- Frame of a clamp that holds a burette beside a stand rod; 30,000 a year.
- Datum: front face, midway between two grips. x runs along the burette, y towards the rod, z forwards.
- Grips: rubber sleeves, bored 5.2 mm and 14 deep, at x ±52.5, y 0, feet at z 0.7.
- Rod: 10 to 16 mm, along x, entering from the −y side. An M6 screw at y 82 presses it backwards with up to 1,400 N; its tip reaches z −21.5.
- Pivot at (0, 15.5): a steel bush, its socket 8.6 mm with 1° taper, seats at z −15.1 under an M4 × 10 screw. The front hub's face is at z −3.25.
- Two levers swing 33° behind, blade fronts at z −5.55. At rest their 12.3 mm seats stop at (±48.3, −11.5). Open, lugs (to z −3.25) press a wall from (0, 4.2) to (±25, 0.6), 200 N each.
- Dilute acid, alkali, ethanol wipes.

Grips, pivot, screw and rod all need features on one frame, so I die-cast it in aluminium A380 and powder coat it. The stud and the thrust face round its foot are masked and stay bare: the bush has only 0.06 mm of room a side and the front hub 0.15 mm of play, and a coat of 0.06 to 0.1 mm would fill the first and take about half of the second. The plate is 6.5 mm deep with 2.5 mm walls, hollow behind and solid over the hook. Its rim is only 4.7 mm deep where the blades pass, which clears them by 0.85 mm; the rim's inside stops the lugs.

The hook is 24 mm wide and about 8 mm thick at its root: 1,400 N acting 12.5 mm away gives about 80 MPa. Its square V has flanks of 35° and 55°, which keep rods of 10 to 16 mm within 0.5 mm of the screw's axis. Side slides form the throat with 3° draft, so the V is then shaved straight.

The pegs are 6 mm thick and stretch the sleeves by 0.8 mm. The 8.5 mm stud has the socket's 1° taper, and is tapped M4. A 2 mm boss lengthens the M6 thread.

CAD program (build123d, mm):

```python
"""Body."""

from math import asin, atan2, cos, degrees, hypot, radians, sin, tan
from build123d import *

DRAFT, CORE_DRAFT, ROOT_R = 2, 4, 0.8  # castings: outside faces, inside faces, inside corners
FIXED_X = 52.5
ARM_R, ARM_SLOPE, FLANK_R = 5.8, 25, 36
NOTCH_Y, NOTCH_R = 1.6, 12
STEM_W, STEM_Y, STEM_R = 32, 104, 5.5
RIM_H, EDGE_R = 6.5, 1.8
WINDOW_W, WINDOW_H = 54, 4.7  # the rim is shallower where the levers pass under it
WALL, RIB_W, RIB_Y, PAD_Y = 2.5, 2, 29, 66  # hollow back, solid over the hook
FIXED_SEAT_D, FIXED_SEAT_H = 12.2, 0.7
PEG_D, PEG_H = 6, 13
SCREW_Y = 82
SCREW_D = 6
BOSS_D, BOSS_H, BOSS_MOUTH = 12, 2, 7.5
HOOK_W, HOOK_H, HOOK_ROOT_Y, HOOK_R, HOOK_TIP_R = 24, 35, 98.7, 10, 2.5  # the root is solid, for the screw's thrust
HOOK_BACK = [(98.2, -23.5), (88.5, -HOOK_H), (77, -HOOK_H), (68, -31.5)]
VEE_Y, VEE_Z, LIP_Z, THROAT_Y, LEAD_IN = 83.5, -30, -23.8, 90.3, 35
LIP_SLOPE, ROOT_SLOPE, THROAT_R = 35, 55, 2.8  # a square V; down its steep flank the screw drives a thin rod to the middle
THROAT_DRAFT, PAD_DRAFT, VEE_STOCK = 3, 1, 1.1  # for the slides; the V is cast with stock and shaved straight
PIVOT_Y = 15.5
STUD_D, STUD_L, STUD_DRAFT, THRUST_D, THRUST_H = 8.5, 12, 1, 15, 3.1
PIVOT_SCREW_D = 4
PIVOT_HOLE_L = 12
STUD_END = -THRUST_H - STUD_L
EDGE_SLOPE = degrees(atan2(NOTCH_Y, FIXED_X) + asin(ARM_R / hypot(NOTCH_Y, FIXED_X)))


def polar(r, angle, centre=(0, 0)):
    return centre[0] + r * cos(radians(angle)), centre[1] + r * sin(radians(angle))


def slab(outline, height, draft=DRAFT, edge=0):
    """An outline raised from z = 0 with draft, its far edge rounded; a negative height points down."""
    with BuildPart() as part:
        with BuildSketch():
            add(outline)
        extrude(amount=abs(height), taper=draft)
        if edge:
            fillet(part.faces().sort_by(Axis.Z)[-1].edges(), edge)
    return part.part if height > 0 else part.part.mirror(Plane.XY)


def pin(d, height, draft=DRAFT, edge=0.5):
    return slab(Face(Wire.make_circle(d / 2)), height, draft, edge)


def circles(builder, d, z):
    """The round edges of diameter d at height z."""
    rounds = builder.edges().filter_by(GeomType.CIRCLE)
    return rounds.filter_by(lambda edge: abs(2 * edge.radius - d) < 0.01 and abs(edge.arc_center.Z - z) < 0.01)


def plate_outline():
    front, rear = polar(ARM_R, -90 - EDGE_SLOPE, (FIXED_X, 0)), polar(ARM_R, 90 - ARM_SLOPE, (FIXED_X, 0))
    flank = (STEM_W / 2, rear[1] + (rear[0] - STEM_W / 2) * tan(radians(ARM_SLOPE)))
    with BuildSketch() as outline:
        with BuildLine():
            Line((0, NOTCH_Y), front)
            ThreePointArc(front, (FIXED_X + ARM_R, 0), rear)
            FilletPolyline(rear, flank, (STEM_W / 2, STEM_Y), radius=FLANK_R)
            mirror(about=Plane.YZ)
            Line((STEM_W / 2, STEM_Y), (-STEM_W / 2, STEM_Y))
        make_face()
        fillet(outline.vertices().group_by(Axis.Y)[-1], STEM_R)
        fillet(outline.vertices().filter_by_position(Axis.X, -1, 1), NOTCH_R)
    return outline.sketch


def plate():
    """The Y plate with its two post seats, before its back is hollowed."""
    with BuildPart() as part:
        with Locations((0, 0, -RIM_H)):
            add(slab(plate_outline(), RIM_H, edge=EDGE_R))
            with GridLocations(2 * FIXED_X, 0, 2, 1):
                add(pin(FIXED_SEAT_D, RIM_H + FIXED_SEAT_H, edge=0.3))
    return part.part


def hollow():
    """The pocket in the plate's back, less the rib along the stem."""
    with BuildSketch() as pocket:
        add(plate_outline())
        offset(amount=-WALL)
        split(bisect_by=Plane.XZ.offset(WALL - PAD_Y))
        with Locations((0, PAD_Y)):
            SlotCenterToCenter(2 * (PAD_Y - RIB_Y), RIB_W, rotation=90, mode=Mode.SUBTRACT)
        fillet(pocket.vertices().group_by(Axis.Y)[-1], 2)
    return Pos(Z=-RIM_H) * slab(pocket.sketch, RIM_H - WALL, CORE_DRAFT, ROOT_R)


def hook():
    """The hook's outside, before the throat is cut."""
    with BuildPart() as part:
        with BuildSketch(Plane.YZ) as side:
            Polygon((PAD_Y + 1, -RIM_H), *HOOK_BACK[::-1], (HOOK_ROOT_Y, -RIM_H), align=None)
            fillet(side.vertices().filter_by_position(Axis.X, HOOK_BACK[2][0], HOOK_BACK[0][0]), HOOK_R)
            fillet(side.vertices().sort_by_distance(HOOK_BACK[-1])[0], HOOK_TIP_R)
        extrude(amount=HOOK_W, both=True)
        with Locations((0, SCREW_Y, -RIM_H)):
            add(slab(Face.make_rect(HOOK_W, 2 * HOOK_W), -HOOK_H, 1.5), mode=Mode.INTERSECT)
        cheeks = part.faces().sort_by(Axis.X)
        fillet((cheeks[0].edges() + cheeks[-1].edges()).filter_by(lambda edge: edge.center().Z < -RIM_H - 1), 1)
    return part.part


def vee(lip_z, root_y, stock=0):
    """Lip, apex and root of the rod's seat, as (y, z)."""
    apex = VEE_Z + stock
    return [(VEE_Y - (lip_z - apex) / tan(radians(LIP_SLOPE)), lip_z), (VEE_Y, apex),
            (root_y, apex + (root_y - VEE_Y) * tan(radians(ROOT_SLOPE)))]


def throat(reach):
    """The room for the rod as cast, from the middle of the hook out to x = reach."""
    with BuildPart() as part:
        for x in (0, reach):
            flare, pad = x * tan(radians(THROAT_DRAFT)), x * tan(radians(PAD_DRAFT)) - RIM_H
            mouth, (lip, apex, root) = PAD_Y - 1 - flare, vee(LIP_Z - flare, THROAT_Y + flare, VEE_STOCK - flare)
            with BuildSketch(Plane.YZ.offset(x)) as section:
                Polygon((mouth, pad), (mouth, lip[1] - (lip[0] - mouth) * tan(radians(LEAD_IN))), lip, apex, root, (root[0], pad), align=None)
                fillet(section.vertices().filter_by_position(Axis.X, PAD_Y, STEM_Y), THROAT_R)
        loft(ruled=True)
    return part.part


def shaved_section():
    """The section to which the V is shaved, straight through the hook."""
    lip, apex, root = vee(LIP_Z + 2, THROAT_Y - 0.1)
    with BuildSketch(Plane.YZ) as section:
        Polygon(lip, apex, root, (root[0], -RIM_H - 2), (lip[0], -RIM_H - 2), align=None)
        fillet(section.vertices(), THROAT_R)
    return section.sketch


def body_casting():
    """The body before it is shaved and drilled."""
    with BuildPart() as body:
        add(plate())
        add(hollow(), mode=Mode.SUBTRACT)
        with Locations((0, 0, -RIM_H)):  # window for the levers
            add(slab(Face.make_rect(WINDOW_W, PIVOT_Y), RIM_H - WINDOW_H, CORE_DRAFT), mode=Mode.SUBTRACT)
        add(hook())
        fillet(body.edges().filter_by(lambda edge: abs(edge.center().Z + RIM_H) < 0.01 and abs(edge.center().X) < HOOK_W / 2 + 0.01
                                      and PAD_Y < edge.center().Y < HOOK_ROOT_Y + 1), ROOT_R)
        side = throat(STEM_W / 2 + 1)
        add([side, side.mirror(Plane.YZ)], mode=Mode.SUBTRACT)
        with Locations((-FIXED_X, 0, FIXED_SEAT_H), (FIXED_X, 0, FIXED_SEAT_H)):
            add(pin(PEG_D, PEG_H, edge=1))
        with Locations((0, SCREW_Y)):
            add(pin(BOSS_D, BOSS_H, 10, 0.7))
        with Locations((0, PIVOT_Y, -WALL)):
            add(pin(THRUST_D, WALL - THRUST_H, CORE_DRAFT, 0))
        with Locations((0, PIVOT_Y, -THRUST_H)):
            add(pin(STUD_D, -STUD_L, STUD_DRAFT))
        fillet(circles(body, PEG_D, FIXED_SEAT_H) + circles(body, BOSS_D, 0), ROOT_R)
        fillet(circles(body, THRUST_D, -WALL) + circles(body, STUD_D, -THRUST_H), 0.5)
    return body.part


with BuildPart() as body:
    add(body_casting())
    extrude(shaved_section(), amount=HOOK_W, both=True, mode=Mode.SUBTRACT)
    with Locations(Location((0, PIVOT_Y, STUD_END), (180, 0, 0))):
        Hole(PIVOT_SCREW_D / 2, PIVOT_HOLE_L)
    with Locations((0, SCREW_Y, BOSS_H)):
        CounterSinkHole(SCREW_D / 2, BOSS_MOUTH / 2, BOSS_H + RIM_H + 1, 90)

result = body.part
```
